We need a sliding bolt that locks a switch's driver plate at OFF whenever the box's cover is open. Shutting the cover pushes it clear.

Distances run from the outer face of the box's back, heights from the bolt's centre line.
- Guides: slots of 8.6 x 5.36 mm in the back (0 to 1.5 mm) and in a tab (137 to 140 mm).
- Behind the back: 28.5 mm free on the bolt's line.
- Shut cover: inner face at 178.5 mm.
- Spring: 10 mm inside, on the back's inner face, 28 mm long with the cover shut. It pushes towards the cover.
- Driver: 25 to 29.8 mm high. Its rim crosses the bolt's line at about 46 mm, and its notch, 6.76 mm wide, ends at 52 mm.
- Frame plate: 18 to 21 mm high, with a 5.36 mm wide slot from 25 to 52 mm for whatever reaches the driver.
- Two cam plates sweep from 63 to 117 mm. The space between them is 1.3 to 14.4 mm high.

A hand on the handle can load the lock with 18.5 Nm, about 42 mm from the driver's axis. Annual quantity 3,000.

The bolt has to pass a turning cam and still reach a plate 25 mm above its own line. A flat profile does both, laser cut from 4.76 mm S355 and zinc plated.

Its ends are 8 mm high. With the 4.76 mm thickness they measure 9.3 mm corner to corner, so the rear end slides in its slot and also fits inside the spring. Between the ends the bolt arches up, 4 to 12 mm high, and passes between the cam plates with over 2 mm on either side.

A tooth rises to the driver's top face. With the cover shut its tip is at 43.5 mm, clear of the rim. When the cover opens, the spring moves the bolt 7.5 mm, until a shoulder meets the guide tab. The tip is then at 51 mm, about 5 mm inside the driver and 1 mm short of the notch's end.

The lock carries 18.5 Nm / 42 mm = 440 N. The frame's slot backs the tooth 6.3 mm below that force, so its 14 x 4.76 mm section sees about 53 MPa.

CAD program (build123d, mm):

```python
"""Cover bolt."""

from build123d import *

SHEET = 1.52
BAR = 4.76
DEPTH = 178.5
DRIVER_Z = 108
BOLT_Z = 83
RETURN_LENGTH = 28
BOLT_HEIGHT = 8
BOLT_TRAVEL = 7.5
BOLT_GUIDE = 137
TOOTH_X = 43.5
CUT = Mode.SUBTRACT


def outline(points, corner=0):
    with BuildSketch() as shape:
        with BuildLine():
            Polyline(points, close=True)
        make_face()
        if corner:
            fillet(shape.vertices(), corner)
    return shape.sketch


def panel(x0, x1, y0, y1, corner=0):
    return outline([(x0, y0), (x1, y0), (x1, y1), (x0, y1)], corner)


side, seat, stop = BOLT_HEIGHT / 2, SHEET + RETURN_LENGTH, BOLT_GUIDE - BOLT_TRAVEL
with BuildPart() as bolt:
    with BuildSketch(Plane.XZ):
        add([panel(-12, DEPTH, -side, side, 2), panel(seat, stop, -7, side + BOLT_HEIGHT, 0.5)])
        add(panel(seat, TOOTH_X, 0, DRIVER_Z + BAR - BOLT_Z, 0.5))
        add(panel(TOOTH_X, stop - 10, -10, side, 2), mode=CUT)
    extrude(amount=BAR / 2, both=True)

result = bolt.part
```
